Three spots in an optical module have to pass heat to its metal floor, and one part should serve all of them: 150,000 a year.

- A chip 5 x 5 mm, 0.8 W.
- A chip 4 x 4 mm, 0.7 W.
- A round can, 4.4 mm across and 5 long, lying on its side, 0.15 W.

Under each is a flat metal seat, at least 4.4 mm square, 1.2 mm away; allow ±0.1 mm. Keep the rise across the gap near 10 K, and don't press hard, since the chips hang on solder joints. The floor reaches 70 °C. The part must stay where it's laid until the case is closed.

The gap varies and the joints are delicate, so the filler must be soft: ceramic-filled silicone sheet of 5 W/m K, whose own tack holds it in place.

At 1.5 mm thick it is squeezed 20% in the 1.2 mm gap, and 13 to 27% over the tolerance, so it always touches. A 4.4 mm square uses the whole seat. For the larger chip the resistance is 0.0012 / (5 x 19.4e-6) = 12.4 K/W, or 10 K at 0.8 W. The smaller chip covers only 16 mm² of it, which gives 15 K/W and 10.5 K at 0.7 W, before contact resistance.

The can touches along its crown only, but it sheds little heat. A steel-rule die cuts the pad from sheet, and the 0.5 mm corner radii suit the bent blade.

The model, in CadQuery:

```python
"""Chip thermal pad."""

import cadquery as cq

PAD_T = 1.5
PAD_R = 0.5
CHIP_PAD = (4.4, 4.4)


def make_sheet(width, length, radius, thickness):
    return (
        cq.Workplane("XY")
        .rect(width, length)
        .extrude(thickness)
        .edges("|Z")
        .fillet(radius)
    )


result = make_sheet(*CHIP_PAD, PAD_R, PAD_T)
```
